Two notched discs on a shaft tell a machine when its indexing table is in position. Two inductive sensors read them and need a firm holder on the housing's side face.

Interfaces, from the shaft's axis and that side face:
1. Discs 48 mm across and 11 mm wide, their middles 23 and 51.5 mm out.
2. Sensors M12 × 1, 70 mm long, pointing at the shaft's axis, 1 mm off the discs; range 2 mm. Each is clamped by two nuts, 17 mm across flats and 4 mm thick.
3. Two M4 threads in the side face, 11 mm deep, 42 mm from the axis and 10 mm to either side of the sensors' plane.

The gap must hold in spite of vibration and knocks from cables, and be adjustable. Oil splashes. 400 a year.

A gap of 1 mm within a 2 mm range leaves little room for bending, so I use a solid bar of S235, 28 × 14 mm and 61 mm long, standing straight out from the housing. At 400 a year it is quickest to mill it from flat bar; it is blackened.

The sensors pass through 12.3 mm holes at 23 and 51.5 mm, and a nut on each side sets the gap. The bar's near face is 35 mm from the shaft's axis, so with a 4 mm nut there are still 7 mm to the discs.

Two M4 × 70 screws run the whole length of the bar and bite 9 mm into the housing. That needs no foot or bend. They pass on either side of the sensor holes, with 1.6 mm of steel between, which is why the bar is 28 mm wide.

A shallow slot crosses the top between the sensors.

The part in OpenSCAD (millimetres):

```openscad
// Sensor bracket. The origin is on the housing's side face, midway between the two screws and 42 mm from the shaft's axis;
// x points out from the housing and z away from the shaft.
// PAD_X (the side face) and SENSOR_X are counted along the shaft from the indexing table's axis.

$fn = 96;

PAD_X = 114.5;
SENSOR_X = [137.5, 166];
SENSOR_D = 12;
BRACKET_L = 61;
BRACKET_T = 14;
BRACKET_W = 28;
BRACKET_PITCH = 20;
WAIST_W = 8;
WAIST_DEPTH = 3;
SCREW_HOLE = 4.5;  // M4 clearance
SENSOR_HOLE = SENSOR_D + 0.3;
WAIST_X = (SENSOR_X[0] + SENSOR_X[1]) / 2 - PAD_X;
eps = 0.01;

module bracket() {
    difference() {
        translate([0, -BRACKET_W / 2, -BRACKET_T / 2])
            cube([BRACKET_L, BRACKET_W, BRACKET_T]);

        translate([WAIST_X - WAIST_W / 2, -BRACKET_W / 2 - eps, BRACKET_T / 2 - WAIST_DEPTH])
            cube([WAIST_W, BRACKET_W + 2 * eps, WAIST_DEPTH + eps]);

        // for M12 x 1 sensors
        for (x = SENSOR_X)
            translate([x - PAD_X, 0, 0])
                cylinder(d = SENSOR_HOLE, h = BRACKET_T + 2 * eps, center = true);

        for (way = [-1, 1])
            translate([-eps, way * BRACKET_PITCH / 2, 0])
                rotate([0, 90, 0])
                    cylinder(d = SCREW_HOLE, h = BRACKET_L + 2 * eps);
    }
}

bracket();
```
